This hollow shaft carries a robot's forearm, turns it, and lets cables through. Positions run forward from the back of the rear bearing.

- Two angular contact bearings 85 × 110 × 13, at 0 to 13 and 43 to 56 mm, with a spacer between. Their inner rings must be clamped.
- Gear wheel from −28 to 0: 65 mm bore, 93 mm hub bearing on the rear ring, eight 5.5 mm holes on a 75 mm circle. It must run true.
- Lip seals: 65 mm bore at −46 to −38; 95 mm bore at 63 to 72.
- Forearm: face at 77, pilot bore 95 mm and 3 mm deep, seven 6.6 mm holes on a 76 mm circle.
- Snap-in cable liner, 56.6 mm outside, gripping from −48 to 77. Its two barbs, 58.2 mm across, catch on the front face.
- Torque 138 N m; bending 300 N m at the front bearing.
- 1,500 a year.

Stress is low: 300 N m on the journal, 85 mm outside and 57 mm inside, is about 6 MPa. What matters is that wheel, bearings and seals share one true axis. I turn the shaft from quenched and tempered 42CrMo4 tube, so no later hardening bends it, and grind the journal, the wheel's seat and both seal tracks.

The outside steps up toward the forearm: 65, 85, then 95 mm. The bearings slide on from behind against the 95 mm step. The wheel follows, and its eight M5 screws clamp both inner rings. The journal begins at 0.5 mm, so the wheel presses on the ring and never on the shaft. Its seat is 65.02 mm, a light press fit. Behind it, the track drops to 64.96 mm so that the wheel slides over it freely.

At the front, 94.96 mm serves both seal and forearm pilot, and seven M6 threads take the forearm. A seal's lip wants the shaft's end to start about 4 mm smaller than the track; a 0.5 mm chamfer starts only 1 mm smaller, and its edge may cut the lip. So the rear end has a lead of 4 mm on the diameter, 3.5 mm long, which stops about 4 mm short of where the lip runs. At the front, such a lead would take the whole 3 mm of the forearm's pilot. That end keeps its 0.5 mm chamfer, and its seal must be fitted over a tapered sleeve.

The 57 mm bore is 125 mm long, as the liner asks. Its front edge is square, broken by 0.1 mm at most, so the barbs catch on 0.5 mm a side, and on 0.3 mm where the liner's play of 0.2 mm goes against them. A 0.5 mm chamfer would open the edge to 58 mm and leave them only 0.1 mm, less than that play. The steel is blackened.

The part in CadQuery (millimetres):

```python
"""Spindle. Z runs forward from the back of the rear bearing.
The positions listed from CONE_NOSE to FOREARM_FLANGE count from a point 164 mm behind that."""

import math
import cadquery as cq

PASSAGE = 57
PLAY = 0.04  # off the diameter of each pilot
LEAD = 0.5
PRESS = 0.02  # on the diameter of the wheel's seat
PITCH = {3: 0.5, 4: 0.7, 5: 0.8, 6: 1, 8: 1.25, 10: 1.5}
J4_BEARING = (85, 110, 13)
TUBE_SEAL = (65, 80, 8)
J4_SEAL = (95, 110, 9)
CONE_NOSE = 222
J4_SHOULDER = 164
J4_GEAR_X = 136
SPINDLE_END = 241
FOREARM_FLANGE = 254
RETAINER_SPIGOT = 2  # how far the front bearing's retainer reaches into the housing


def tap(body, places, m, length, grip):
    """Threads at their major diameter; the drill goes two pitches deeper.
    The places lie where the thread begins, z toward the head; grip is what the screw clamps."""
    depth = math.ceil(length - grip + 1.5 * PITCH[m])
    thread = places.circle(m / 2).extrude(-depth)
    drill = places.circle((m - PITCH[m]) / 2).extrude(-(depth + 2 * PITCH[m]))
    return body.cut(thread).cut(drill)


TIGHT = 0.01  # on the diameter of a bearing's journal
SEAL_LEAD = (4, 3.5)  # off the diameter and along the shaft, for the rear seal's lip; the front seal goes on over a tapered sleeve
CATCH_EDGE = 0.1  # the most that may break the bore's front edge, where the liner's barbs catch
J4_SPAN = CONE_NOSE - RETAINER_SPIGOT - J4_SHOULDER
FRONT = SPINDLE_END - J4_SHOULDER

# A lathe profile of (diameter, z), anticlockwise, with its square outer corners chamfered.
SPINDLE = [
    (PASSAGE, LEAD - 48),
    (PASSAGE + 2 * LEAD, -48),
    (TUBE_SEAL[0] - PLAY - SEAL_LEAD[0], -48),
    (TUBE_SEAL[0] - PLAY, SEAL_LEAD[1] - 48),
    (TUBE_SEAL[0] - PLAY, J4_GEAR_X - J4_SHOULDER - 0.5),
    (TUBE_SEAL[0] + PRESS, J4_GEAR_X - J4_SHOULDER),
    (TUBE_SEAL[0] + PRESS, 0.5),
    (J4_BEARING[0] + TIGHT - 2 * LEAD, 0.5),
    (J4_BEARING[0] + TIGHT, 0.5 + LEAD),
    (J4_BEARING[0] + TIGHT, J4_SPAN),
    (J4_SEAL[0] - PLAY - 2 * LEAD, J4_SPAN),
    (J4_SEAL[0] - PLAY, J4_SPAN + LEAD),
    (J4_SEAL[0] - PLAY, FRONT - LEAD),
    (J4_SEAL[0] - PLAY - 2 * LEAD, FRONT),
    (PASSAGE + 2 * CATCH_EDGE, FRONT),
    (PASSAGE, FRONT - CATCH_EDGE),
]

piece = (
    cq.Workplane("XZ")
    .polyline([(d / 2, z) for d, z in SPINDLE])
    .close()
    .revolve(360, (0, 0), (0, 1))
)

spindle_bolts = cq.Workplane("XY", origin=(0, 0, FRONT)).polarArray(76 / 2, 180, 360, 7)
piece = tap(piece, spindle_bolts, 6, 25, FOREARM_FLANGE - SPINDLE_END)

j4_wheel_bolts = cq.Workplane(cq.Plane((0, 0, 0.5), (1, 0, 0), (0, 0, -1))).polarArray(75 / 2, 0, 360, 8)
piece = tap(piece, j4_wheel_bolts, 5, 40, J4_SHOULDER + 0.5 - J4_GEAR_X)

result = piece
```
